Design the lower part of a 230 V control box on a fan unit's roof. With its lid it is 140 (x) x 180 (y) x 55 mm. The lid covers the top and the face at y = -90, and takes M4 screws from above at (±60, 74).

Datum: middle of the floor, on the roof.
- Roof: 3.3 mm holes at (-30 and 50, ±55); a 4 mm earth stud rises at (-5, 60).
- Face x = -70, centres at z = 30: mains inlet 27.5 wide x 32 high at y = 42; rocker switch 22 x 19.2 at y = 9; speed switch, 10 mm bush at y = -38 with a 2.8 mm peg at -48.5.
- Face y = -90: motor socket 19 x 12 at x = -33, z = 30.
- Capacitor on the floor, its M4 fixing at (57.5, 20).

The snap-in units suit 1 mm panels. No finger may get in. 1,500 a year.

The snap-in units settle the sheet: 1 mm, here galvanised steel, so that the earth stud can bond the box. Laser cutting places all openings in the flat, and folding raises four walls from one floor.

The wall at y = -90 stands 1 mm further in, so that the lid's skirt can lie over it and the box keeps its 180 mm. The opposite wall turns inward at the top in a 24 mm lip. It carries two M4 clinch nuts for the lid's screws. The two side walls are widened past their folds to close the corners against fingers.

Next to the 10.2 mm hole for the speed switch is a 3.1 mm one for its peg, which stops the body from turning with the knob. The floor has four rivet holes, a 4.5 mm clearance hole for the roof's earth stud, and a 4 mm hole for a pressed-in stud that holds the capacitor.

CAD program (FreeCAD, mm):

```python
"""Box base."""

import FreeCAD as App
import Part
from FreeCAD import Vector

SHEET, BEND_R = 1, 1
FOLD = SHEET + BEND_R  # from an outside face to the end of its bend
SETBACK = FOLD + 0.5  # flanges end this far short of a corner
RIVET_HOLE = 3.3
M4_HOLE = 4.5
CLINCH_HOLE = 5.4
STUD_HOLE = 4
BOX_L, BOX_W, BOX_H = 140, 180, 55
BOX_LIP = 24
LID_SCREWS = [(-60, 74), (60, 74)]
PANEL_Z, INLET_Y, ROCKER_Y, KNOB_Y, SOCKET_X = 30, 42, 9, -38, -33
INLET_CUT, ROCKER_CUT, SOCKET_CUT = (27.5, 32), (19.2, 22), (19, 12)  # the inlet is an IEC 60320 C14
SELECTOR_HOLE, PEG_HOLE, PEG_X = 10.2, 3.1, 10.5  # M10 bush and the peg that keeps it from turning
STUD_AT = (-5, 60)
CAPACITOR_AT = (28, 20)
CAPACITOR_EAR = 29.5
UP = Vector(0, 0, 1)
LEFT = Vector(-1, 0, 0)


def section(*corners):
    """Section of a bent sheet from the corners of its outside face, all bends square and to the same side."""
    points = [Vector(*c) for c in corners]
    ways = [(b - a).normalize() for a, b in zip(points, points[1:])]
    inner_start = points[0] + ways[1] * SHEET
    inner_end = points[-1] - ways[-2] * SHEET
    edges = [Part.makeLine(points[0], inner_start), Part.makeLine(points[-1], inner_end)]
    for here, last, radius in (points[0], points[-1], FOLD), (inner_start, inner_end, BEND_R):
        for corner, way, following in zip(points[1:], ways, ways[1:]):
            centre = corner + (following - way) * FOLD
            start, end = centre - following * radius, centre + way * radius
            middle = centre + (way - following).normalize() * radius
            edges.append(Part.makeLine(here, start))
            edges.append(Part.Arc(start, middle, end).toShape())
            here = end
        edges.append(Part.makeLine(here, last))
    return Part.Face(Part.Wire(Part.sortEdges(edges)[0]))


def grid(x, y, nx=2, ny=2):
    return [((i - (nx - 1) / 2) * x, (j - (ny - 1) / 2) * y) for i in range(nx) for j in range(ny)]


INLET = Vector(-BOX_L / 2, INLET_Y, PANEL_Z)
ROCKER = Vector(-BOX_L / 2, ROCKER_Y, PANEL_Z)
SELECTOR = Vector(SHEET - BOX_L / 2, KNOB_Y, PANEL_Z)
SOCKET = Vector(SOCKET_X, SHEET - BOX_W / 2, PANEL_Z)
STUDS = [Vector(*STUD_AT, 0), Vector(*CAPACITOR_AT, 0) + Vector(CAPACITOR_EAR, 0, 0)]
LID_TOPS = [Vector(x, y, BOX_H) for x, y in LID_SCREWS]
BOX_RIVETS = [Vector(10 + x, y, SHEET) for x, y in grid(BOX_L - 60, BOX_W - 70)]


def holes(fasteners, d, axis=UP):
    """The holes that these fasteners need."""
    return [Part.makeCylinder(d / 2, 7, p - axis * 4, axis) for p in fasteners]


x, y, z = BOX_L / 2, BOX_W / 2, BOX_H - SHEET

half = y - SHEET - SETBACK
channel = section((-x, -half, z), (-x, -half, 0), (x, -half, 0), (x, -half, z)).extrude(Vector(0, 2 * half, 0))

# the side walls close the corners
walls = [
    Part.makeBox(SHEET, BOX_W - FOLD, z - FOLD - SHEET, Vector(left, FOLD - y, FOLD + SHEET))
    for left in (-x, x - SHEET)
]

half = x - SETBACK
ends = section(
    (-half, SHEET - y, z - FOLD), (-half, SHEET - y, 0), (-half, y, 0), (-half, y, z), (-half, y - BOX_LIP, z)
).extrude(Vector(2 * half, 0, 0))

base = channel.multiFuse(walls + [ends]).removeSplitter()

cuts = []
for place, size in (
    (INLET, (2 * FOLD, INLET_CUT[0], INLET_CUT[1])),
    (ROCKER, (2 * FOLD, ROCKER_CUT[1], ROCKER_CUT[0])),
    (SOCKET, (SOCKET_CUT[0], 2 * FOLD, SOCKET_CUT[1])),
):
    cuts.append(Part.makeBox(*size, place - Vector(*size) * 0.5))
cuts += holes([SELECTOR], SELECTOR_HOLE, LEFT) + holes([SELECTOR - Vector(0, PEG_X, 0)], PEG_HOLE, LEFT)
cuts += holes(BOX_RIVETS, RIVET_HOLE) + holes(LID_TOPS, CLINCH_HOLE)
cuts += holes(STUDS[:1], M4_HOLE) + holes(STUDS[1:], STUD_HOLE)

result = base.cut(cuts).removeSplitter()
Part.show(result)
```
